We need a front shield for a prosthetic knee, with a cuff round its tube clamp. It takes knocks and kneeling, outdoors and wet, from -10 to +45 °C.

Datum: knee axis; x sideways, y back, z up, in mm.

- Frame: x ±22, front face y -39.5. Side ribs reach x ±23.6; their outer edge has radius 38 about y -1.5, z -73.5.
- Clamp: radius 20.5 about y -4, z -123 to -162, with a lug x ±13 back to y 22.5.
- A 34 mm tube leaves downward at y -4.
- M3 thread in the clamp's underside at x -6.5, y 17.5.
- Clamp screw: head 10 across, ends at x 15, y 17.5, z -147; keyed from that side.
- Two fingers of the rear cover: x ±11 to ±12.2, z 6 to 13, forward to y -41.8.
- Badge: 26 x 18.5, 1 thick, on the front.

The cover slides on from below. The knee's head starts at z 20 above the shield; behind the shield's top an apron on the head, x ±16, hangs to z 15, forward to y -38.5. Yearly: 3,000.

Knocks and cold call for a tough, slightly flexible skin, so I choose TPU, moulded in one piece. The yearly number carries a mould with slides for the cuff, sides and ends.

The shield runs from z -164 to 17, which leaves 3 mm under the head and 1.3 mm in front of its apron. It bulges to y -46.8 and is hollowed in front to a wall of about 2.2 mm, from z -160 to -17. The cuff wraps the clamp, and its thick rear corners are cored out. A solid top would be up to 7 mm thick, and a cuff rounded out to x ±28 and shaped to the clamp alone would be 7 mm thick beside the clamp's middle and over 9 mm further forward, so both would sink in the mould. The top is therefore cored from behind to about 2.5 mm, with 1.5 mm ribs, but behind the badge only as far as y -41.8, which leaves 2.5 mm under its pocket, and nowhere within 1.5 mm of the finger grooves and their lips. The cuff's sides are cored to x ±21 at their foot, but no nearer the outside than about 2.2 mm, and their belly goes out to x ±26 only, which leaves at most about 4.5 mm. The belly's corners are squared, to keep over 2 mm outside the frame's lower corners, where a rounder outline would leave about 1 mm. The frame and the clamp's lowest 2 mm still centre the cuff. Inner faces are drafted so that they leave the core.

One screw holds the cuff. It passes a 3.4 mm hole in the cuff's 2 mm floor, while two grooves at the top slide over the rear cover's fingers with 0.2 mm each side. Straight fingers, which reach 2 mm into the shield, keep the top from shifting sideways only, and a tug forward lifts it off them. So I ask the rear cover's designer to take each finger 0.4 mm further, to y -42.2, and to end it in a foot 1 mm thick, turned 2 mm toward the middle. Each groove is undercut to match, with 0.3 mm round the foot, behind a lip that is 1.1 mm thick at its lower end. The undercut opens upward, so the slide at the top end forms it. Without those feet the top is held sideways only. The tube has a 36 mm hole.

A 6.4 mm high slot admits the clamp key, with a matching one on the other side. The side edges follow the frame's ribs at 0.3 mm and are bevelled there. The badge sits in a pocket with 0.2 mm of play. Its floor lies at y -44.3, which sinks the badge 0.2 mm at its upper corners and 1.3 mm at its foot. With the floor at y -45.5 the pocket would run out at those corners, where the edge would stand 1 mm proud and could catch.

The model, in CadQuery:

```python
"""Front cover."""

import cadquery as cq
from math import acos, cos, degrees, radians, sin, tan

SIDES = (1, -1)
DRAFT = 1  # of moulded pieces
TUBE_D = 34
TUBE_Y = -4
BROW_Y = -34
BROW_Z = 20
CHIN = (-26.5, -9)
FRAME_HALF = 22
RIB_HALF = 23.6
FRAME_FRONT = -39.5
FRAME_REAR = 18
FRAME_TOP = 4
BASE_Z = -123
FRAME_BOTTOM = -162
BACK_EDGE = [(FRAME_REAR, -61), (14.5, -54), (14.5, -39), (13, -36), (4, -28.5)]  # the frame's rear edge, from below upward
CRADLE, CRADLE_R = (1, -0.9), 30.3  # the round hollow in the frame's top, under the knee's head
RIB_BEND = (-1.5, -73.5)
RIB_R = 38
RIB_SWEEP = 77
FLOOR_Z = -111.5
CLAMP_R = 20.5
CLAMP_FILLET = 6.2
LUG_HALF = 13
LUG_Y = 22.5
LUG_TOP = -119
CLAMP_SCREW = (17.5, -147)
CLAMP_SEAT_X = 9
COVER_SCREW = (-6.5, 17.5)
COVER_ROWS = [(-164, 22.9, -26.9, 24.9, 2.1, 3.3), (-160, 24.2, -28.3, 25.8, 2.1, 3.5), (-142, 25.4, -32.5, 26, 2.5, 3.8),
              (-124, 26, -36.1, 25.8, 4, 5), (-113, 25.3, -38.3, 24, 4, 5), (-100, 24.7, -40.7, 23, 4, 4), (-85, 23.3, -43, 22, 4.4, 4),
              (-58, 22.1, -45.8, 20, 4.8, 4), (-22, 21.9, -46.8, 20, 5, 4), (2, 21.9, -46, 20, 5, 4), (17, 20.3, -44.4, 20, 5, 4)]
COVER_TOP = COVER_ROWS[-1][0]
COVER_BEVEL = 5
COVER_GAP, COVER_WALL, PANEL_T, CUFF_BEVEL = 0.3, 2.2, 1.2, (11, 5)
CUFF_CORED = 18.8  # the cuff's rear corners are cored out so far
CUFF_SIDE = 21  # and its sides so far, at their foot
TOP_WALL, TOP_RIB = 2.5, (9.9, 11.4)  # the shield's top: its wall, and where the rib on each side starts and ends
TOP_SIDE = [(-50, -15.8), (-38.5, -16), (-38.5, 15.5), (-50, 3.3)]  # the top's core from the side; its upper face follows the bevel
FINGER_X = 11
FINGER_Z = (6, 13)
FINGER_L = 2.7
FINGER_FOOT = (2, 1)  # how far each finger's foot turns toward the middle, and how thick it is
BADGE_W, BADGE_H, BADGE_TOP, BADGE_Y = 26, 18.5, 6, -44.3
BADGE_FLOOR = 2.5  # what the core leaves under the badge's pocket


def polar(r, angle, about=(0, 0)):
    return about[0] + r * cos(radians(angle)), about[1] + r * sin(radians(angle))


def across(x=0.0):
    """A plane square to the knee axis, with (y, z) as its coordinates."""
    return cq.Workplane("YZ", origin=(x, 0, 0))


def facing(y=0.0):
    """A plane that looks forward, with (x, z) as its coordinates."""
    return cq.Workplane("XZ", origin=(0, y, 0))


def level(z=0.0):
    """A level plane, with (x, y) as its coordinates."""
    return cq.Workplane("XY", origin=(0, 0, z))


def outline(plane, points):
    """A closed outline. A third number is the radius of the arc that ends at that point."""
    path = plane.moveTo(*points[0][:2])
    for u, v, *radius in points[1:]:
        path = path.radiusArc((u, v), radius[0]) if radius else path.lineTo(u, v)
    return path.close()


def panel(plane, u0, u1, v0, v1, radius=0.0):
    if not radius:
        return outline(plane, [(u0, v0), (u1, v0), (u1, v1), (u0, v1)])
    r = radius
    return outline(plane, [(u0 + r, v0), (u1 - r, v0), (u1, v0 + r, -r), (u1, v1 - r), (u1 - r, v1, -r),
                           (u0 + r, v1), (u0, v1 - r, -r), (u0, v0 + r), (u0 + r, v0, -r)])


def lofted(*sections):
    """A straight-sided body between closed outlines."""
    return cq.Workplane(obj=cq.Solid.makeLoft([section.val() for section in sections], True))


def drafted(plane, sides, height, taper, radius=0.0):
    """A block on a panel; with a positive taper it narrows toward its far end."""
    u0, u1, v0, v1 = sides
    by = -height * tan(radians(taper))
    far = panel(plane.workplane(offset=height), u0 - by, u1 + by, v0 - by, v1 + by, radius + by if radius else 0)
    return lofted(panel(plane, *sides, radius), far)


def blend(rows, at):
    """The row at that height, on curves that pass through the given rows and never overshoot them."""
    rates = [[(v - u) / (b[0] - a[0]) for u, v in zip(a, b)] for a, b in zip(rows, rows[1:])]
    slopes = [rates[0], *([2 * p * q / (p + q) if p * q > 0 else 0 for p, q in zip(a, b)] for a, b in zip(rates, rates[1:])), rates[-1]]
    k = sum(row[0] < at for row in rows[1:-1])
    h = rows[k + 1][0] - rows[k][0]
    t = (at - rows[k][0]) / h
    return [(1 + 2 * t) * (1 - t) ** 2 * a + t * (1 - t) ** 2 * h * p + t * t * (3 - 2 * t) * b + t * t * (t - 1) * h * q
            for a, b, p, q in zip(rows[k], rows[k + 1], slopes[k], slopes[k + 1])]


def loop(points):
    """A smooth closed curve through the points."""
    knots = [float(k) for k in range(len(points) + 1)]
    return cq.Wire.assembleEdges([cq.Edge.makeSpline([cq.Vector(*p) for p in points], periodic=True, parameters=knots)])


def sculpted(rows, count, wall=0.0):
    """A smooth upright body through rows of (z, half width, front, rear, fullness in front, fullness behind)."""
    loops = []
    for k in range(count + 1):
        z, half, front, rear, *full = blend(rows, rows[0][0] + (rows[-1][0] - rows[0][0]) * k / count)
        points = []
        for angle in range(90, 450, 10):
            u, v = polar(1, angle)
            n = full[v > 0]
            size = (abs(u) ** n + abs(v) ** n) ** (-1 / n)
            points.append(((half - wall) * u * size, (front + rear) / 2 + ((rear - front) / 2 - wall) * v * size, z))
        loops.append(loop(points))
    return cq.Workplane(obj=cq.Solid.makeLoft(loops))


def frame_room(gap):
    """The frame's side view with the clamp's lug, larger by the gap all round, as a body across the cover."""
    bend = polar(RIB_R, 225, RIB_BEND)
    side = outline(across(), [(FRAME_FRONT, BROW_Z), (FRAME_FRONT, RIB_BEND[1]), (*bend, -RIB_R), (TUBE_Y - CLAMP_R - 0.5, BASE_Z),
                              (LUG_Y, BASE_Z), (LUG_Y, FLOOR_Z), (FRAME_REAR, FLOOR_Z),
                              *BACK_EDGE, (CHIN[0] - 1.2, CHIN[1]), (BROW_Y - 1, BROW_Z)]).extrude(-10)
    side = side.edges(cq.selectors.NearestToPointSelector((-5, *bend))).fillet(5.2)
    side = side.cut(panel(across(), -50, 0, FRAME_TOP, 30).extrude(-10))
    side = side.cut(across().moveTo(*CRADLE).circle(CRADLE_R).extrude(-10))
    return side.faces(">X").wires().toPending().offset2D(gap).extrude(30, both=True, combine=False)


def behind_rib(plane, radius):
    """All that lies behind and above the curved rib's edge of that radius."""
    a = polar(radius, 180, RIB_BEND)
    b = polar(radius, 180 + RIB_SWEEP, RIB_BEND)
    c = polar(55, 270 + RIB_SWEEP, b)
    return outline(plane, [(a[0], 30), a, (*b, -radius), c, (c[0], 30)])


def clamp_plan(z, by):
    """The clamp's outline at that height, larger by so much all round."""
    r, half, hollow = CLAMP_R + by, LUG_HALF + by, CLAMP_FILLET - by
    reach = CLAMP_R + CLAMP_FILLET
    angle = degrees(acos((LUG_HALF + CLAMP_FILLET) / reach))
    u, v = polar(r, angle, (0, TUBE_Y))
    foot = polar(reach, angle, (0, TUBE_Y))[1]
    return (
        level(z)
        .moveTo(-u, v)
        .threePointArc((0, TUBE_Y - r), (u, v))
        .radiusArc((half, foot), hollow)
        .lineTo(half, LUG_Y)
        .radiusArc((LUG_HALF, LUG_Y + by), -by)
        .lineTo(-LUG_HALF, LUG_Y + by)
        .radiusArc((-half, LUG_Y), -by)
        .lineTo(-half, foot)
        .radiusArc((-u, v), hollow)
        .close()
    )


def badge_face(plane, play=0.0):
    half, top, r = BADGE_W / 2 + play, BADGE_TOP + play, 4.5
    waist = BADGE_TOP - BADGE_H + BADGE_W / 2
    return outline(plane, [(half, top - r), (half - r, top, -r), (r - half, top), (-half, top - r, -r),
                           (-half, waist), (0, waist - half, -half), (half, waist, -half)])


def front_cover_room():
    """The hollow behind the shield, and the cuff's drafted room for the frame, its clamp and the head of the clamp screw."""
    (y, z), gap = CLAMP_SCREW, COVER_GAP - 0.1
    frame = drafted(level(BASE_Z - 1), (-FRAME_HALF - gap, FRAME_HALF + gap, -60, FRAME_REAR + gap), 150, -DRAFT, 1)
    clamp = lofted(clamp_plan(FRAME_BOTTOM, gap), clamp_plan(FRAME_BOTTOM + 60, gap + 60 * tan(radians(0.6 * DRAFT))))
    head = drafted(level(z - 5.5), (CLAMP_SEAT_X, CLAMP_SEAT_X + 6.4, y - 8, y + 5.25), LUG_TOP + 10 - z, -0.6 * DRAFT, 0.3)
    corners = drafted(level(FRAME_BOTTOM + 2), (-CUFF_CORED, CUFF_CORED, 0, CUFF_CORED), 55, -4 * DRAFT, 5)
    shield = drafted(facing(-10), (-17.5, 17.5, -148, -17), 60, DRAFT, 5)
    cuff = drafted(level(FRAME_BOTTOM + 2), (-CUFF_SIDE, CUFF_SIDE, -60, 17), 75, -DRAFT, 5)
    hollow = sculpted(COVER_ROWS, 20, COVER_WALL).intersect(shield.union(cuff))
    return frame.intersect(frame_room(COVER_GAP - 0.05)).union(clamp).union(head).union(corners).union(hollow)


def front_cover_holes():
    return [level(FRAME_BOTTOM).moveTo(*at).circle(d / 2).extrude(-5) for at, d in (((0, TUBE_Y), TUBE_D + 2), (COVER_SCREW, 3.4))]


def top_core():
    """The room behind the shield's top. It leaves the ribs, the walls of the finger grooves and the floor of the badge's pocket."""
    floor = BADGE_Y + BADGE_FLOOR
    core = outline(across(), TOP_SIDE).extrude(20, both=True).intersect(sculpted(COVER_ROWS, 20, TOP_WALL))
    for side in SIDES:
        for a, b, low, high in ((*TOP_RIB, -20, 5), (FINGER_X - FINGER_FOOT[0] - 2, FINGER_X + PANEL_T + 2, FINGER_Z[0] - 2.5, 20)):
            core = core.cut(drafted(facing(FRAME_FRONT + 1), (*sorted((side * a, side * b)), low, high), 15, -DRAFT))
    return core.cut(lofted(badge_face(facing(floor), 2), badge_face(facing(floor - 6), 2.1)))


def finger_grooves():
    """A groove in the front cover slides over each finger of the rear cover, and its undercut over the finger's foot."""
    tip, (turn, thick) = FRAME_FRONT - FINGER_L, FINGER_FOOT
    rooms = [(FINGER_X - 0.2, FINGER_X + PANEL_T + 0.2, tip + thick / 2, FRAME_FRONT + 1),
             (FINGER_X - turn - COVER_GAP, FINGER_X + PANEL_T + COVER_GAP, tip - COVER_GAP, tip + thick + COVER_GAP)]
    return [drafted(level(FINGER_Z[0] - 1), (*sorted((side * a, side * b)), front, rear), COVER_TOP, -DRAFT, 0.2)
            for side in SIDES for a, b, front, rear in rooms]


cover = sculpted(COVER_ROWS, 45)
cover = cover.cut(behind_rib(across(), RIB_R + COVER_GAP).extrude(40, both=True))
for room in (front_cover_room(), top_core(), *front_cover_holes(), *finger_grooves()):
    cover = cover.cut(room)
bevel = outline(across(), [(FRAME_FRONT - 1, COVER_TOP + 0.1), (-50, COVER_TOP + 0.1), (-50, COVER_TOP - 2 * COVER_BEVEL)])
cover = cover.cut(bevel.extrude(30, both=True))
y, z = CLAMP_SCREW
for side in SIDES:  # slots for the clamp's key, running out as grooves
    cover = cover.cut(panel(across(side * 6), y - 5.5, 40, z - 3.2, z + 3.2, 3).extrude(side * 30))
    cover = cover.cut(panel(across(side * 23.4), y - 27.5, y, z - 1.6, z + 1.6, 1.5).extrude(side * 10))
for side in SIDES:  # the cuff's bevel follows the curved rib
    cover = cover.cut(lofted(*(behind_rib(across(side * (RIB_HALF + rise)), RIB_R + run) for run, rise in ((0, 0), CUFF_BEVEL))))
cover = cover.cut(badge_face(facing(BADGE_Y), 0.2).extrude(3))

result = cover
```
